Power connections at the tail of a spraying drone need a lid that keeps out rain and a wash hose. With x rearward from the aircraft's centre, y sideways and z up from the lower deck, that deck spans x 115 to 393 and y ±178, with its tail corners rounded by 60 mm, and carries 9 mm foam round its tail; the rails, whose outer faces lie at y ±170, end at x 288, and from x 242 as far as there the lid meets an upper deck at z 66 with 4 mm foam. A battery socket fills x 250 to 294, y ±55, up to z 110, with foam round it, and must stay open to the pack, which slides vertically with its back at x 238 and its head reaching over the socket to x 294. The tail arm leaves at z 43 inside a foam collar 61 mm across. Screws come up at x 313, y ±170 and x 385, y ±74; nothing may rise above z 150. Sun and farm chemicals act on it; 300 are needed a year.

ASA stands up to sun, and at 300 a year a vacuum-forming mould suits a shell of this size. The walls are drawn 2 mm thick, which takes a 4 mm sheet: clamped 50 mm outside the rim, 1140 cm² of it stretch to about 2050 cm², so 4 mm thins to 2.2 mm on average, where 2 mm would thin to 1.1 mm. The walls lean 3° to leave the mould, and the roof's edges are rounded by 7 mm.

The rim stands 6 mm above the lower deck, so it presses the 9 mm foam by a third. Forward of x 290 the wall is trimmed 63 mm higher, to pass over the rails and press the upper deck's foam from 4 to 3 mm. By itself, the upright edge that this leaves on each side meets no foam: it stands 2 mm behind the rail's end and 3 to 6 mm outside its flank, and a wash hose can spray in through the slit. So the frame's designer is asked for an upright foam strip behind each rail's end, from x 288 to 300. It is 10 mm thick at the rim and 7 mm at the upper deck, to follow the wall's lean, and the wall squeezes it by 2 mm. It is cut to fit over the rim's foam, and its top laps forward onto the upper deck to meet the foam there. The rail's 2 mm web is too thin to back it, so the strip is glued to a 2 mm aluminium plate with its outer face at y 168. The plate is glued inside the web, 43 mm high, and stands 12 mm past the rail's end, 64 mm high. The frame doesn't have strips and plates yet, and until it does, the lid doesn't keep out a wash hose.

A bay 112 mm wide is cut from the front back to x 295, 1 mm clear of the socket, so the pack can drop in. The arm leaves through an arch 58 mm wide, which squeezes its 61 mm collar.

The roof is 111 mm above the rim, just over the socket, and falls toward the tail to shed water. The screws hold small lugs glued inside.

The part in build123d (millimetres):

```python
"""Rear cover, drawn with x rearward. z = 0 is its rim, 6 mm above the lower deck; ARM_Z, ROOT_Z and COVER_Z count from the ground.
What is marked end > 0 belongs to the cover at the nose, and is not drawn here."""

import functools
import math
from collections import defaultdict, namedtuple
from build123d import *

X = Vector(1, 0, 0)
Z = Vector(0, 0, 1)
BOTH = (1, -1)
CLEAR = {3: 3.4, 4: 4.5, 5: 5.5, 6: 6.6}
SHEET = 1.9
ARM_Z = 570
RAIL_H = 64
RAIL_TOP = ARM_Z + RAIL_H / 2
DECK_TOP = RAIL_TOP + SHEET
ROOT_Z = 578
ROOT_BACK = 356
COVER_Z, COVER_T, COVER_DRAFT, COVER_EDGE = 544, 2, 3, 7
GASKET_GAP = 3
LEAD_NOTCH = (3.2, 4.6)
FRONT_PLAN, FRONT_ROUND = [(177, 180), (296, 180), (398, 112)], (9, 60, 36)
REAR_PLAN, REAR_ROUND = [(243, 178), (393, 178)], (9, 52)
RIDGE, RIDGE_KINK, RIDGE_SLOPE = (45, 160, 0.32), 305, 0.75  # half width, height, and the flanks' lean
CROWN, CROWN_KINK, CROWN_SLOPE = (131, 430), 276, 0.62  # height and radius
ROOF_SCREW_X, ROOF_SCREWS, ROOF_SEAT = 196, {78: 60, 150: 40}, 9  # each screw's y, and the length of its standoff
REAR_ROOF, REAR_KINK, REAR_SLOPE = 111, 335, 0.3
NOTCH_X, NOTCH_Z, ARCH_W = 290, DECK_TOP + GASKET_GAP - COVER_Z, 58
ARCH_Z = ROOT_Z + 3
ARCH_TOP = ARCH_Z + ARCH_W / 2 - COVER_Z
SOCKET_X, SOCKET_SIZE = -272, (44, 110, 44)
SOCKET_BAY = (SOCKET_SIZE[0] / 2 - SOCKET_X + 1, SOCKET_SIZE[1] + 2)
ANTENNA_AT = (232, 195)
Bore = namedtuple("Bore", "at along d depth tap thread")


def plain(at, along, d, depth):
    return Bore(Vector(at), Vector(along), d, depth, 0, 0)


def block(xs, ys, zs, corner=0, about=Axis.Z, mode=Mode.ADD):
    """A block between two x, two y and two z, with its edges along one axis rounded."""
    spans = [sorted(span) for span in (xs, ys, zs)]
    solid = Solid.make_box(*(b - a for a, b in spans), Plane(tuple(a for a, _ in spans)))
    add(solid.fillet(corner, solid.edges().filter_by(about)) if corner else solid, mode=mode)


def wide(size, centre=0):
    return (centre - size / 2, centre + size / 2)


def drill(holes):
    """Drills the holes, each with its 118 degree point; threads stand at their major diameter."""
    tools = []
    for hole in holes:
        r = hole.d / 2
        mouth = [(hole.tap / 2, 0), (hole.tap / 2, hole.thread), (r, hole.thread)] if hole.tap else [(r, 0)]
        outline = [(0, 0), *mouth, (r, hole.depth), (0, hole.depth + r / math.tan(math.radians(59)))]
        section = Face(Wire.make_polygon([(u, 0, v) for u, v in outline]))
        tools.append(Plane(hole.at, z_dir=hole.along) * Solid.revolve(section, 360, Axis.Z))
    add(tools, mode=Mode.SUBTRACT)


def shave(at, outward):
    """Takes off all that lies beyond a plane."""
    split(bisect_by=Plane(Vector(at), z_dir=Vector(outward)), keep=Keep.BOTTOM)


def mirrored(half):
    """An outline that is symmetric about its first axis, from one half."""
    return [*((u, -v) for u, v in half), *reversed(half)]


def near(shapes, points):
    return [min(shapes, key=lambda s: (Vector(s.center()) - Vector(p)).length) for p in points]


def creases(part, hollow):
    """The sharp edges of a solid: those in hollow corners, or those that stand out."""
    normals = defaultdict(list)
    for face in part.faces():
        for edge in face.edges():
            normals[edge].append(face.normal_at(edge @ 0.5))
    return [edge for edge, pair in normals.items() if pair[0].cross(pair[-1]).dot(edge % 0.5) * (-1 if hollow else 1) > 0.14]


def cover_plan(end, inset=0):
    """The outline of a cover at its rim, drawn toward +x."""
    half, radii = (FRONT_PLAN, FRONT_ROUND) if end > 0 else (REAR_PLAN, REAR_ROUND)
    with BuildSketch() as plan:
        Polygon(*mirrored(half), align=None)
        for (x, y), radius in zip(half, radii):
            fillet(near(plan.vertices(), [(x, y), (x, -y)]), radius + 8)
        if inset:
            offset(amount=-inset)
    return plan.sketch


def roof_slab(height, kink, slope, inset):
    """Level, and then falling toward the arm."""
    with BuildPart() as slab:
        block((160, 410), wide(380), (-5, height - inset))
        down = Vector(slope, 0, 1).normalized()
        shave(Vector(kink, 0, height) - down * inset, down)
        fillet(near(slab.edges(), [(kink, 0, height)]), 24 - inset)
    return slab.part


def roof_ridge(inset):
    half_w, height, lean = RIDGE
    with BuildPart() as ridge:
        add(roof_slab(height, RIDGE_KINK, RIDGE_SLOPE, inset))
        for flank in (Vector(0, side, lean).normalized() for side in BOTH):
            shave(Vector(0, math.copysign(half_w, flank.Y), height) - flank * inset, flank)
        fillet([e for e in ridge.edges() if e.center().Z > 80 and e.bounding_box().size.X > 1], 10 - inset)
    return ridge.part


def roof_crown(inset):
    """The front cover's shoulders: one arc, carried level and then down."""
    height, radius = CROWN
    kink = CROWN_KINK - inset * math.tan(math.atan(CROWN_SLOPE) / 2)
    with BuildPart() as crown:
        with BuildSketch(Plane.YZ.offset(kink)) as section:
            with Locations((0, height - radius)):
                Circle(radius - inset)
            bar(wide(400), (-10, 200), Mode.INTERSECT)
        extrude(section.sketch, amount=160, dir=-X)
        extrude(section.sketch, amount=170, dir=(1, 0, -CROWN_SLOPE))
        fillet(near(crown.edges(), [(kink, 0, height)]), 60 - inset)
        block((160, 410), wide(380), (-5, 200), mode=Mode.INTERSECT)
    return crown.part


def cover_roof(end, inset):
    """All that lies under a cover's roof."""
    if end < 0:
        return roof_slab(REAR_ROOF, REAR_KINK, REAR_SLOPE, inset)
    with BuildPart() as roof:
        add([roof_crown(inset), roof_ridge(inset)])
        fillet(creases(roof.part, True), 8 + inset)
    return roof.part


ROOF_SEATS = [(ROOF_SCREW_X, side * y, DECK_TOP + length + COVER_T - COVER_Z) for y, length in ROOF_SCREWS.items() for side in BOTH]
ROOF_HOLES = [plain(seat, -Z, CLEAR[3], COVER_T + 1) for seat in ROOF_SEATS]


@functools.cache
def cover_body(end, inset=0):
    with BuildPart() as body:
        extrude(cover_plan(end, inset), amount=170, taper=COVER_DRAFT)
        add(cover_roof(end, inset), mode=Mode.INTERSECT)
        walls = [f for f in body.faces() if 0 < f.normal_at().Z < 0.1]
        fillet({e for f in walls for e in f.edges() if e.bounding_box().min.Z > 10}, COVER_EDGE - inset)
        for x, y, z in ROOF_SEATS * (end > 0):  # dimples for the screws' heads
            add(Solid.make_cone(ROOF_SEAT / 2 + inset / 4, ROOF_SEAT / 2 + inset / 4 + 14, 10, Plane((x, y, z - inset))), mode=Mode.SUBTRACT)
    return body.part


def bar(xs, ys, mode=Mode.ADD):
    """A rectangle between two x and two y of the sketch."""
    (x0, x1), (y0, y1) = sorted(xs), sorted(ys)
    add(Face(Wire.make_polygon([(x0, y0), (x1, y0), (x1, y1), (x0, y1)])), mode=mode)


end = -1

with BuildPart() as shell:
    add(cover_body(end))
    add(cover_body(end, COVER_T), mode=Mode.SUBTRACT)
    block((100, NOTCH_X), wide(400), (-20, NOTCH_Z), 4, Axis.Y, Mode.SUBTRACT)  # behind its upright edges, the wall is to press the foam asked for at the rails' ends
    block((ROOT_BACK, 420), wide(ARCH_W), (-40, ARCH_TOP), ARCH_W / 2 - 0.5, Axis.X, Mode.SUBTRACT)
    if end > 0:
        drill(ROOF_HOLES)
        block(wide(LEAD_NOTCH[0], ANTENNA_AT[0]), wide(400), wide(2 * LEAD_NOTCH[1], NOTCH_Z), LEAD_NOTCH[0] / 2 - 0.02, Axis.Y, Mode.SUBTRACT)  # ways for the antenna leads
    else:
        block((200, SOCKET_BAY[0]), wide(SOCKET_BAY[1]), (0, 200), 9, mode=Mode.SUBTRACT)

result = shell.part
```
